- Arm that pulls an energy chain along behind a level beam, from a plate that travels in front of it.
- Datum: the centre line of the beam's rear face.
- Plate: its rear face is 28 mm in front, with two M4 threads 50 mm up and 10 mm apart.
- Between plate and beam rides a carriage that reaches 37.5 mm up. The arm must pass over it.
- Behind the beam a trough is screwed on; its screw heads stand out to 5 mm.
- The chain's end bracket has its top face 5.6 mm below the datum. Two tapping screws, 6 mm apart along the beam, go in from above, 17 mm behind the datum. Along the beam, their middle is in line with that of the M4 threads.
- Load: the drag of a light plastic chain with two thin leads, in both directions.
- Clean edges, as leads are laid over it.
- 200 a year.

The pull is a few newtons, so the path over the carriage decides the shape, not strength. A strip 20 mm wide, laser-cut from 2 mm galvanised steel and bent three times, follows that path in one piece.

From the plate it goes:
- up against the plate's rear face, with two 4.5 mm holes for the M4 screws;
- level toward the rear, its underside 39 mm up, 1.5 mm above the carriage;
- down behind the beam, its near face 7 mm back, 2 mm clear of the trough's screw heads;
- out again as a toe, whose underside lies on the chain bracket's top face. Two 2.4 mm holes there take the tapping screws.

All bends have the same radius, so one tool makes them. Both pairs of screws are across the strip's width, so the chain's pull along the beam cannot turn either end.

On the sharp edges that the laser leaves, the leads would chafe. So the strip is deburred while it is still flat, and all its edges, those of the holes too, are rounded to about 0.3 mm. Only then is it bent.

The model, in CadQuery:

```python
"""Chain driver. x out from the beam's back, y along the beam, z up from its centre. It reaches from the plate over the carriage, and draws the chain."""

import cadquery as cq

CAR_TOP = 28
CHAIN_W = 13.7
CHAIN_LANE = 6.5
CHAIN_LIFT = 0.5
END_HOLE_X = 10.5
END_PITCH = 6
TROUGH_T = 1.2
TROUGH_X_DROP = 21
CARRIER_T = 2
DRIVER_W, DRIVER_TOP, DRIVER_ARM, DRIVER_LEG, DRIVER_TOE, DRIVER_SCREW = 20, 56, 40, 8, 22, (5, 50)
CLEAR = {3: 3.4, 4: 4.5, 5: 5.5, 6: 6.6}  # ISO 273, medium


def both_sides(half):
    """A half outline and its mirror image across x = 0."""
    return [*half, *[(-x, y) for x, y in reversed(half) if x]]


X_FLOOR = TROUGH_T - TROUGH_X_DROP
DRIVER_FOOT = X_FLOOR + CHAIN_LIFT + CHAIN_W

t = CARRIER_T
back, foot = t / 2 - CAR_TOP, DRIVER_FOOT + t / 2

under = [(back - t / 2, DRIVER_ARM - t / 2), (DRIVER_LEG - t / 2, DRIVER_ARM - t / 2), (DRIVER_LEG - t / 2, foot - t / 2)]
over = [(x + t, z + t) for x, z in under]
outline = [
    (back - t / 2, DRIVER_TOP), *under, (DRIVER_TOE, foot - t / 2),
    (DRIVER_TOE, foot + t / 2), *reversed(over), (back + t / 2, DRIVER_TOP),
]
part = cq.Workplane("XZ").polyline(outline).close().extrude(DRIVER_W / 2, both=True)  # drawn sharp; the order must ask for all edges to be deburred and rounded to about 0.3 before bending, for the leads

# bends, t inside and 2 * t outside
for (x, z), r in zip(under + over, (2 * t, t, 2 * t, t, 2 * t, t)):
    part = part.edges(cq.selectors.NearestToPointSelector((x, 0, z))).fillet(r)

screws = (
    cq.Workplane("YZ", origin=(back, 0, 0))
    .pushPoints(both_sides([DRIVER_SCREW]))
    .circle(CLEAR[4] / 2)
    .extrude(t, both=True)
)
chain_holes = (
    cq.Workplane("XY", origin=(0, 0, foot))
    .pushPoints([(CHAIN_LANE + END_HOLE_X, s * END_PITCH / 2) for s in (1, -1)])
    .circle(2.4 / 2)
    .extrude(t, both=True)
)

result = part.cut(screws).cut(chain_holes)
```
